- Shuts the rear of a servo motor over its position sensor. The depot takes it off to change the sensor.
- Datum: shaft axis and joint face.
- The housing's rear face is 116.2 square, corners on a 148.2 circle, with a recess 104 across and 6.5 deep. An O-ring 100 x 1.5 seals the joint.
- The housing has four M4 threads at ±50 sideways, ±31 in height.
- Four screw wells, 13.4 across on a 128 circle at the diagonals, open in that face and must be covered.
- The shaft ends 10 in front of the joint face. The sensor's lead bows nearer, to 3.4 in front of that face, about 26 above the axis.
- Dust and splashes, IP54; knocks in rental use; 3,000 a year.
- At most 50 mm of room behind the joint face.

This cover must seal, come off often and leave nothing to catch on. It is a plate 6 thick, die-cast in A380 and dished from inside to a 3 mm floor.

A turned pilot, 103.96 across and 6 long, centres it and carries the O-ring in a groove. The screws stand at radius 58.8, outside the ring, so their holes cannot leak into the motor. They are countersunk flush.

An O-ring on a close pilot holds a cover fast, and prying would mark the joint. Two M4 tapped holes at (31, 50) and (−31, −50) face plain metal on the housing; two of the cover's own screws, driven into them, push it off. The plate follows the housing's outline and so closes the four wells. Its joint edge is broken by 0.5 for the hands that lift it.

CAD program (CadQuery, mm):

```python
"""Rear cover.

The origin is on the shaft's axis at the joint face; z runs to the rear, x sideways and y up.
"""

from math import radians, tan
import cadquery as cq

EDGE_BREAK = 0.5  # on the joint edge, which a hand meets
BODY, BODY_CORNER_D = 118, 150
REAR_Z = 190
COVER_Z = 260
COVER_T = 6
REAR_L = COVER_Z - REAR_Z
REAR_DRAFT, REAR_EDGE_R = 0.75, 6
REAR_TAPER = REAR_L * tan(radians(REAR_DRAFT))
LEAD_IN = 0.5
PILOT_PLAY = 0.04
REGISTER_L = 6
COVER_PILOT_D = 104
COVER_FLOOR = 3
COVER_DISH_D = 95
O_GROOVE_W = 2
O_GROOVE_DEPTH = 1.15
O_GROOVE_AT = 3
COVER_SCREW_X, COVER_SCREW_Y, COVER_SINK_D = 50, 31, 9
CLEAR = {3: 3.4, 4: 4.5, 5: 5.5}
COVER_SCREWS = [(i * COVER_SCREW_X, j * COVER_SCREW_Y) for i in (-1, 1) for j in (-1, 1)]
JACK_HOLES = [(i * COVER_SCREW_Y, i * COVER_SCREW_X) for i in (-1, 1)]  # two of the cover's screws, put in here, push it off its O-ring


def cut_square(side, corner_d, edge_r):
    """A square whose corners are cut off by a circle."""
    return cq.Sketch().rect(side, side).circle(corner_d / 2, mode="i").vertices().fillet(edge_r)


def pilot_outline(diameter, face, way):
    """(r, z) along a pilot with its O-ring groove, from the joint face to the pilot's end."""
    r, floor = (diameter - PILOT_PLAY) / 2, diameter / 2 - O_GROOVE_DEPTH
    near, far = O_GROOVE_AT - O_GROOVE_W / 2, O_GROOVE_AT + O_GROOVE_W / 2
    steps = [(r, 0), (r, near), (floor, near), (floor, far), (r, far), (r, REGISTER_L - LEAD_IN), (r - LEAD_IN, REGISTER_L)]
    return [(radius, face + way * z) for radius, z in steps]


def cover_plan():
    """The cover's outline at its joint face."""
    return cut_square(BODY - 2 * REAR_TAPER, BODY_CORNER_D - 2 * REAR_TAPER, REAR_EDGE_R)


def rear_cover_shape():
    plate = (
        cq.Workplane("XY")
        .placeSketch(cover_plan())
        .extrude(COVER_T, taper=2)
        .faces(">Z").edges().fillet(1)
        .faces("<Z").edges().chamfer(EDGE_BREAK)
    )
    pilot = (
        cq.Workplane("XZ")
        .polyline([(0, 0), *pilot_outline(COVER_PILOT_D, 0, -1), (0, -REGISTER_L)])
        .close()
        .revolve(360, (0, 0, 0), (0, 1, 0))
    )
    dish = (
        cq.Workplane("XY", origin=(0, 0, -REGISTER_L))
        .circle(COVER_DISH_D / 2)
        .extrude(REGISTER_L + COVER_T - COVER_FLOOR, taper=3)
        .faces(">Z").edges().fillet(2)
    )
    return plate.union(pilot).cut(dish)


result = (
    rear_cover_shape()
    .copyWorkplane(cq.Workplane("XY", origin=(0, 0, COVER_T)))
    .pushPoints(COVER_SCREWS)
    .cskHole(CLEAR[4], COVER_SINK_D, 90)
    .pushPoints(JACK_HOLES)
    .hole(4)
)
```
